This is the left wall of a hood of about 3.5 kg, which is lifted off a benchtop machine by hand for service. Measured in mm from the machine's centre plane (x), rear wall (y) and bench (z), it closes the end of a 3 mm skin of aluminium 5052-H32 at x = −208 whose outside runs from y = 64, z = 634 to 308, 625, both corners rounded to 6 mm, and on to 314, 605, then bows forward in a tangent arc to 322, 421. It stands at z = 421 on a plate that fills x = −208 to −220 and has M4 clearance holes at x = −212, y = 150 and 265, and against its inner face lies a 12 mm square post with M4 clearance holes at y = 74, z = 522 and 606; 30 are needed a year, for a laboratory where covers are wiped clean.

Screws enter this wall through its lower edge, and a 3 mm sheet has no room for an M4 thread there. I therefore mill it from 12 mm plate in 6061-T6, which also welds to the skin. The outline follows the skin, so the plate covers the sheet's cut edge, and the thickness matches the plate below.

The outer edge is rounded to 5 mm, which again needs plate. On the inside a pocket 216 × 173 mm and 8 mm deep leaves a 4 mm wall and saves 0.8 kg on a hood that is lifted by hand.

The rims are as wide as their screws need. Below the pocket 18 mm remain for M4 threads 12 mm deep, whose core holes go 13.4 mm in. Behind it 22 mm remain for the post, whose two threads are 7.5 mm deep and do not break through to the outside. The wall is powder coated once it is welded to the skin.

The part in CadQuery (millimetres):

```python
"""Left hood side."""

import cadquery as cq

PITCH = {2.5: 0.45, 3: 0.5, 4: 0.7, 5: 0.8, 6: 1, 8: 1.25, 10: 1.5}
BEND = 6
HOOD_W = 440
SIDE_T = 12
SIDE_R = 5
SIDE_POCKET = 8
HOOD_Y0, HOOD_Y1, SEAM_Z, HEIGHT = 64, 322, 421, 634
HOOD_PEAK, HOOD_BOW = (308, 625), (314, 605)  # y, z of the brow, and where the bowed front begins
INNER_X = HOOD_W / 2 - SIDE_T
SIDE_SCREW_X, SIDE_SCREW_Y = INNER_X + 4, (150, 265)
JAMB = 12
JAMB_HOOD_Z = (522, 606)
PANEL_T = 4


def tap(spots, d, depth):
    """A blind thread, its core hole two pitches deeper."""
    thread = spots.circle(d / 2).extrude(depth)
    core = spots.circle((d - PITCH[d]) / 2).extrude(depth + 2 * PITCH[d])
    return thread.union(core)


JAMB_Y = HOOD_Y0 + PANEL_T + JAMB / 2


def make_left_hood_side():
    # the skin's outline, closed by a straight lower edge
    side = (
        cq.Workplane("YZ", origin=(-INNER_X, 0, 0))
        .moveTo(HOOD_Y0, SEAM_Z)
        .lineTo(HOOD_Y0, HEIGHT)
        .lineTo(*HOOD_PEAK)
        .lineTo(*HOOD_BOW)
        .tangentArcPoint((HOOD_Y1, SEAM_Z), relative=False)
        .close()
        .extrude(-SIDE_T)
    )
    side = side.edges("|X").filter(lambda e: e.Center().z > HOOD_PEAK[1] - 1).fillet(BEND)
    side = side.faces("<X").edges("not <Z").fillet(SIDE_R)

    y0, y1, z0, z1 = HOOD_Y0 + 22, HOOD_Y1 - 20, SEAM_Z + 18, HEIGHT - 22
    pocket = (
        cq.Workplane("YZ", origin=(-INNER_X, 0, 0))
        .center((y0 + y1) / 2, (z0 + z1) / 2)
        .rect(y1 - y0, z1 - z0)
        .extrude(-SIDE_POCKET)
        .edges("|X")
        .fillet(8)
    )

    side_screws = cq.Workplane("XY", origin=(0, 0, SEAM_Z)).pushPoints([(-SIDE_SCREW_X, y) for y in SIDE_SCREW_Y])
    inner_holes = cq.Workplane("ZY", origin=(-INNER_X, 0, 0)).pushPoints([(z, JAMB_Y) for z in JAMB_HOOD_Z])
    return side.cut(pocket).cut(tap(side_screws, 4, 12)).cut(tap(inner_holes, 4, 7.5))


result = make_left_hood_side()
```
